This part surrounds the heated plate of a laboratory shaker and holds the exchangeable block down on it. Datum: middle of the plate's top face.

- Plate: 120 x 73.5 mm, up to 100 °C, with an O-ring standing out of its edge 4 mm below the top. The block must rest on the plate alone.
- Block, rear: its lip hooks under a ledge that ends at y 45, with free height from z -7 to -3.
- Block, front: its catch snaps under a bar at y -42, into an opening 23 mm wide, from z -7 to -0.6, and pulls up with 150 N. At 3,000 rpm the block pushes sideways with 118 N.
- Two contact strips, 5.8 mm wide, stand at x ±15.7 on the bar's front; their tails go down through the part.
- It rests on a metal base at z -13.5, with M3 threads at (±50, ±42.5).
- It circles by 1.5 mm over a fixed rubber border, 133 x 115 mm, centred at y -2, top at z -14.5, and must shed spills outside it.
- 3,000 a year; wiped with ethanol.

Ledge, bar, seal face and drip edge in one insulating piece make an injection moulding. Glass-filled PBT stands the plate's heat and ethanol.

The general wall is 2.5 mm. A rim closes round the plate with 0.25 mm of gap and ends 0.5 mm below its top, so the block can't rest on plastic. Its bore widens downward, as a lead-in for the O-ring.

The bar is 3 mm thick and joined along its back to the 1.8 mm rim. At its front edge, 3.7 mm from the rim's middle, 150 N bends 23 mm of rim to about 45 MPa; its strength when hot is to be tested. Ribs at x ±28.7 flank it. The contact strips lie in shallow beds in its face.

The outline is 144 x 125 mm with a skirt down to z -13.5: 1 mm above the border, and at least 3.5 mm beyond it all round the orbit. The screws stand in recessed posts that reach down to the base. The mould needs two slides, one for the catch's opening and one for the hollows under the ledge.

CAD program (build123d, mm):

```python
"""Platform frame. z = 0 is its broad top face, 7 mm under the plate's top face; PLATE_TOP, PLATE_Z, SINK_TOP and FRAME_Z are heights over the shaker's bench."""

import math
from build123d import *

DRAFT = 1.5
PLATE, PLATE_R, PLATE_TOP, PLATE_T = (120, 73.5), 3, 123, 10
PELTIER_T = 4
NEST_DEPTH = 0.5
PLATE_Z = PLATE_TOP - PLATE_T
SINK_TOP = PLATE_Z + NEST_DEPTH - PELTIER_T
FRAME_Z, FRAME_WALL, SKIRT = 116, 2.5, 6.5
FLANGE, FLANGE_Y, FLANGE_R = (144, 125), -2, 10
RIM_H, RIM_T, RIM_GAP = PLATE_TOP - FRAME_Z - 0.5, 1.8, 0.25  # the plate stands proud, so that a block bears on it alone
RIM_Y = PLATE[1] / 2 + RIM_GAP + RIM_T
FRAME_SCREWS, SINKING_D = [(x, y) for x in (-50, 50) for y in (-42.5, 42.5)], 8
BRIDGE_HALF, BRIDGE_Y, BRIDGE_H, KNEE, LEAN = 20, -42, 9.4, 4.5, 10
CATCH = (23, 6.4)
RIB_X, RIB_T, RIB_Y = 28.7, 2.5, -44.3
HOOK_Y, HOOKS = 45, [(-35, 16), (0, 48), (35, 16)]  # rear ledge: middle and length of each part
CONTACT_X = 15.7
CONTACT_W = 5.8
CONTACT_T = 1
CONTACT_Y = BRIDGE_Y + 0.8  # its back
TAIL_W = 3
PROBES = [(x, CONTACT_Y - CONTACT_T / 2) for x in (-CONTACT_X, CONTACT_X)]
UP = (Align.CENTER, Align.CENTER, Align.MIN)
DOWN = (Align.CENTER, Align.CENTER, Align.MAX)


def tan(degrees):
    return math.tan(math.radians(degrees))


def tapered(plane, width, height, radius, length, draft):
    """A rounded prism that stands on the plane and narrows by the draft (widens, if that is negative)."""
    with BuildPart() as prism:
        with BuildSketch(plane):
            RectangleRounded(width, height, radius)
        with BuildSketch(plane.offset(length)):
            less = abs(length) * tan(draft)
            RectangleRounded(width - 2 * less, height - 2 * less, radius - less if radius - less > 0.2 else radius)
        loft()
    return prism.part


def post(d, height, draft=DRAFT):
    """A drafted boss or core pin, d across at z = 0, that grows towards z = height."""
    wide = d / 2 + abs(height) * tan(draft)
    return Solid.make_cone(d / 2, wide, abs(height), Plane.XY if height > 0 else -Plane.XY)


def latch_cores():
    """What the frame's two slides form: the catch under the bridge, and the hollows under the rear ledge."""
    pockets = [(0, -1, *CATCH)] + [(x, 1, length - 4, RIM_H - FRAME_WALL) for x, length in HOOKS]
    cores = []
    for x, way, width, height in pockets:
        with BuildPart() as core:
            for reach in (0, 40):
                with BuildSketch(Plane.XZ.offset(-way * (RIM_Y + reach))):
                    with Locations((x, 0)):
                        Rectangle(width + 2 * reach * tan(1), height + reach * tan(1), align=UP[1:])
            loft()
        cores.append(core.part)
    return cores


seat = SINK_TOP - FRAME_Z
face = [(BRIDGE_Y, 0), (BRIDGE_Y + 0.1, KNEE), (BRIDGE_Y + 0.1 + (BRIDGE_H - KNEE) * tan(LEAN), BRIDGE_H)]
with BuildPart() as bridge:
    with BuildSketch(Plane.YZ):
        Polygon((1 - RIM_Y, 0), (1.5 - RIM_Y, RIM_H), (0.3 - RIM_Y, BRIDGE_H), *reversed(face), align=None)
    extrude(amount=BRIDGE_HALF + 1, both=True)
    add(tapered(Plane((0, BRIDGE_Y, 0)), 2 * BRIDGE_HALF, 30, 1, BRIDGE_H + 1, 1), mode=Mode.INTERSECT)
    with BuildSketch(Plane.YZ.offset(CONTACT_X), Plane.YZ.offset(-CONTACT_X)):  # beds of the contacts
        Polygon((BRIDGE_Y - 2, 0), *[(y + CONTACT_Y - BRIDGE_Y, z) for y, z in face], (BRIDGE_Y - 2, BRIDGE_H), align=None)
    extrude(amount=CONTACT_W / 2 + 0.1, both=True, mode=Mode.SUBTRACT)
with BuildPart() as rib:
    with BuildSketch(Plane.YZ) as side:
        Polygon((RIB_Y, 0), (1 - RIM_Y, 0), (1 - RIM_Y, RIM_H), (RIB_Y + 0.5, RIM_H), align=None)
        fillet(side.vertices().sort_by_distance((RIB_Y, RIM_H, 0))[0], 3.5)
    extrude(amount=RIB_T, both=True)
    add(tapered(Plane((0, RIB_Y, 0)), RIB_T, 20, 0.5, RIM_H + 1, 1), mode=Mode.INTERSECT)
with BuildPart() as frame:
    add(tapered(Plane((0, FLANGE_Y, -SKIRT)), *FLANGE, FLANGE_R, SKIRT, 1))
    fillet(frame.faces().sort_by(Axis.Z)[-1].edges(), 1)
    add(tapered(Plane((0, FLANGE_Y, -SKIRT)), FLANGE[0] - 2 * FRAME_WALL, FLANGE[1] - 2 * FRAME_WALL, FLANGE_R - FRAME_WALL, SKIRT - FRAME_WALL, 1), mode=Mode.SUBTRACT)
    add(tapered(Plane.XY, PLATE[0] + 2 * (RIM_GAP + RIM_T), 2 * RIM_Y, PLATE_R + RIM_T, RIM_H, 1))
    add(bridge.part)
    with Locations((-RIB_X, 0), (RIB_X, 0)):
        add(rib.part)
    for x, length in HOOKS:
        add(tapered(Plane((x, (HOOK_Y + RIM_Y - 1) / 2, 0)), length, HOOK_Y - RIM_Y + 1, 0.6, RIM_H, 1))
    with Locations(*[(x, y, seat) for x, y in FRAME_SCREWS]):
        add(post(SINKING_D + 3.2, -seat - 1, 1))
        with Locations((0, 0, FRAME_WALL)):
            add(post(SINKING_D, 15, 1), mode=Mode.SUBTRACT)
        Hole(1.7, 2 * FRAME_WALL)
    add(tapered(Plane.XY.offset(RIM_H), *[size + 2 * RIM_GAP - 0.1 for size in PLATE], PLATE_R + RIM_GAP, seat - RIM_H, -0.6), mode=Mode.SUBTRACT)
    for z, grow in ((-0.8, 0), (-FRAME_WALL, 0.5), (seat, 0.6)):  # lead-in for the O-ring
        with BuildSketch(Plane.XY.offset(z)):
            RectangleRounded(*[size + 2 * (RIM_GAP + grow) for size in PLATE], PLATE_R + RIM_GAP + grow)
    loft(ruled=True, mode=Mode.SUBTRACT)
    with Locations(*PROBES):
        Box(TAIL_W + 0.3, CONTACT_T + 0.3, FRAME_WALL, align=DOWN, mode=Mode.SUBTRACT)
    add(latch_cores(), mode=Mode.SUBTRACT)

result = frame.part
```
